A robot car's sensor head needs its upper cover. The datum is the lidar's vertical axis at the height of the base's screw seats, with y to the rear. Those seats are at (±21.5, -37.5) and (±14.5, 66.5) and take 2.9 mm screws from below. A lidar drum, 73.5 mm across, turns between z 10 and z 33 and must look out over the cover. Its drive reaches back to y 68 and up to z 9.5. The base ends at z -1 round the drum, where its radius is 44.3, at z -16.5 at the face and at z -13.5 at the rear. A lens points forward at z 0: a ring's 14.5 collar passes through the cover, between the camera's holder at y -62.5 and the ring's 18 mm head at y -65.9. The camera's carrier, a plate 32 mm wide, stands at y -46.9 to -44.9 and reaches up to z 13.2. Someone may push forward on the rear with 50 N. We build 2,000 a year, and a mould with one moving core is acceptable.

The lidar and the camera's carrier set the height. The top is at z 15.7 and the roof's underside at z 13.7, which clears the carrier by 0.5 mm and the drive by 4.2 mm, and leaves 17.3 mm of drum free above. The drum's opening is 76 mm, 1.25 mm clear all round.

At the front, 3.4 mm is available between holder and ring head. A 2 mm wall fits with 0.6 mm behind it and 0.8 mm ahead. The lens hole is 15.5 mm, so the collar has 0.5 mm all round and the cover does not push on the focused lens. This hole faces sideways, and it uses the one moving core. Everything else pulls straight up from an ABS mould.

Round the drum the cover's radius is 46.6 mm, so it overhangs the base by 2.3 mm and hides the joint. Four 6 mm bosses hang from the roof to the seats. The 50 N push comes to 12.5 N at each if shared evenly.

The model, in CadQuery:

```python
"""Head cover. The brief's datum lies at (0, -8.5, 117) here; the axes point the same way."""

import math
import cadquery as cq

WALL = 2
DRAFT = 1
LEAN = math.tan(math.radians(DRAFT))
PLAY = 0.2
EDGE_R, BLEND_R = 1, 1.6
LIDAR_Y = -8.5
LENS_Z = 117
LAND = 1  # the rear rim lies half of this above the edge of the base's chamfer
BOSS_R = 3
PILOT_D = 2.35
PIN_DRAFT = 0.6


def pairs(*spots):
    return [(side * x, y) for x, y in spots for side in (1, -1)]


HEAD_Z, BAND_Z, HEAD_TOP_Z = 95, 116, 132.7
FACE_Y, FACE_X, FACE_CHIN_Z = -73.6, 18.8, 98.3
BAND_R = 46.6
HUMP_FRONT, HUMP_REAR, HUMP_CHAMFER = (47.5, 14.5), (23.5, 65.5), 8
HUMP_RIM_Z = HEAD_Z + HUMP_CHAMFER + LAND / 2
FACE_SEAM = (FACE_Y + 3, FACE_CHIN_Z + 2.2)  # the cover takes in the face
DRUM_HOLE_D = 76
HEAD_SCREWS, HEAD_TOWER_Z = pairs((21.5, -46), (14.5, 58)), 117  # placed so that a driver reaches them from below; the height of their seats
COLLAR_D, COLLAR_PLAY = 14.5, 0.5


def facet(a, b, c, inside):
    """The plane through three corners, looking away from a point inside."""
    a, b, c = cq.Vector(*a), cq.Vector(*b), cq.Vector(*c)
    normal = (b - a).cross(c - a).normalized()
    if normal.dot(a - cq.Vector(*inside)) < 0:
        normal = normal * -1
    return cq.Plane(origin=a, normal=normal)


def across(a, b, inside):
    """The facet that runs across the car through two (y, z) corners."""
    return facet((0, *a), (1, *a), (0, *b), inside)


def both(plane):
    """A facet and its twin on the other side."""
    o, n = plane.origin, plane.zDir
    return [plane, cq.Plane(origin=(-o.x, o.y, o.z), normal=(-n.x, n.y, n.z))]


def trim(body, facets, inset=0):
    for plane in facets:
        body = body.cut(cq.Workplane(plane).workplane(offset=-inset).rect(400, 400).extrude(200))
    return body


def below(*line):
    """All that lies below a line of (y, z) corners, right across the car."""
    far = 200
    corners = [(-far, line[0][1]), (-far, -40), (far, -40), (far, line[-1][1]), *line[::-1]]
    return cq.Workplane("YZ").polyline(corners).close().extrude(far, both=True)


def band_plan(z, radius, inset):
    """The head's plan: the face, two tangents and the band round the drum."""
    x, y = FACE_X, FACE_Y - LIDAR_Y
    way = math.atan2(y, x) + math.acos(radius / math.hypot(x, y))
    r = radius - inset
    corner = ((r - (y + inset) * math.sin(way)) / math.cos(way), y + inset)
    touch = (r * math.cos(way), r * math.sin(way))
    outline = (
        cq.Workplane("XY", origin=(0, LIDAR_Y, z))
        .moveTo(-touch[0], touch[1])
        .lineTo(-corner[0], corner[1])
        .lineTo(*corner)
        .lineTo(*touch)
        .threePointArc((0, r), (-touch[0], touch[1]))
        .wire()
        .val()
    )
    face = cq.Face.makeFromWires(outline)
    corners = cq.Workplane(obj=face).vertices("<Y").vals()
    return face.fillet2D(max(2.2 - inset, 0.8), corners).outerWire()


def head_form(inset=0):
    """The cover, running on past the split between it and the base."""
    past, top = HEAD_Z - inset, HEAD_TOP_Z - inset
    plans = [band_plan(z, BAND_R, inset + LEAN * (z - BAND_Z)) for z in (past, top)]
    (x0, y0), (x1, y1) = HUMP_FRONT, HUMP_REAR
    edge, inside = HEAD_TOP_Z - HUMP_CHAMFER, (0, 30, BAND_Z)
    wide = HEAD_Z + HUMP_CHAMFER
    lean = LEAN * (edge - wide)
    facets = [
        across((y0, wide), (y0 + 10 * LEAN, wide + 10), inside),
        across((y1, wide), (y1 - 10 * LEAN, wide + 10), inside),
        *both(facet((x0 - lean, y0, edge), (x1 - lean, y1, edge), (x0 - HUMP_CHAMFER, y0, HEAD_TOP_Z), inside)),
        *both(facet((x0, y0, wide), (x1, y1, wide), (x0 - 10 * LEAN, y0, wide + 10), inside)),
    ]
    hump = (
        cq.Workplane("XY", origin=(0, (y0 + y1) / 2, past))
        .rect(3 * x0, 2 * (y1 - y0))
        .extrude(top - past)
    )
    hump = trim(hump, facets, inset)
    band = cq.Workplane(obj=cq.Solid.makeLoft(plans, True))
    if not inset:
        hump = hump.edges("not <Z").fillet(EDGE_R)
        band = band.edges(">Z").fillet(BLEND_R)
    return band.union(hump)


def under_split(lift=0):
    """Below the head's split, which follows the band's ledge and drops at the face and at the hump."""
    y, z = FACE_SEAM
    return below(
        (y - lift, z),
        (y - lift + 0.8, BAND_Z),
        (HUMP_FRONT[1] - 1.4 + lift, BAND_Z),
        (HUMP_FRONT[1] - 0.7 + lift, HUMP_RIM_Z),
    )


def lens_hole(y0, y1):
    return (
        cq.Workplane("XZ", origin=(0, y1, LENS_Z))
        .circle(COLLAR_D / 2 + COLLAR_PLAY)
        .extrude(y1 - y0, taper=-DRAFT)
    )


def make_head_cover():
    room = head_form(WALL)
    drum_hole = (
        cq.Workplane("XY", origin=(0, LIDAR_Y, HEAD_TOP_Z - WALL - 0.5))
        .circle(DRUM_HOLE_D / 2)
        .extrude(WALL + 1.5, taper=-DRAFT)
    )
    cover = (
        head_form()
        .cut(room)
        .cut(under_split(PLAY / 2))
        .cut(drum_hole)
        .cut(lens_hole(FACE_Y - 1, FACE_Y + WALL + 1))
    )

    # Bosses that hang from a shell down to the towers, cored up to the wall.
    seats = cq.Workplane("XY", origin=(0, 0, HEAD_TOWER_Z)).pushPoints(HEAD_SCREWS)
    bosses = seats.circle(BOSS_R).extrude(25, taper=-PIN_DRAFT).intersect(head_form(WALL / 2))

    # Cored holes for thread-forming screws, widest at the mouth.
    seats = cq.Workplane("XY", origin=(0, 0, HEAD_TOWER_Z)).pushPoints(HEAD_SCREWS)
    pilots = seats.circle(PILOT_D / 2).extrude(25, taper=PIN_DRAFT).intersect(room)

    return cover.union(bosses).cut(pilots)


result = make_head_cover()
```
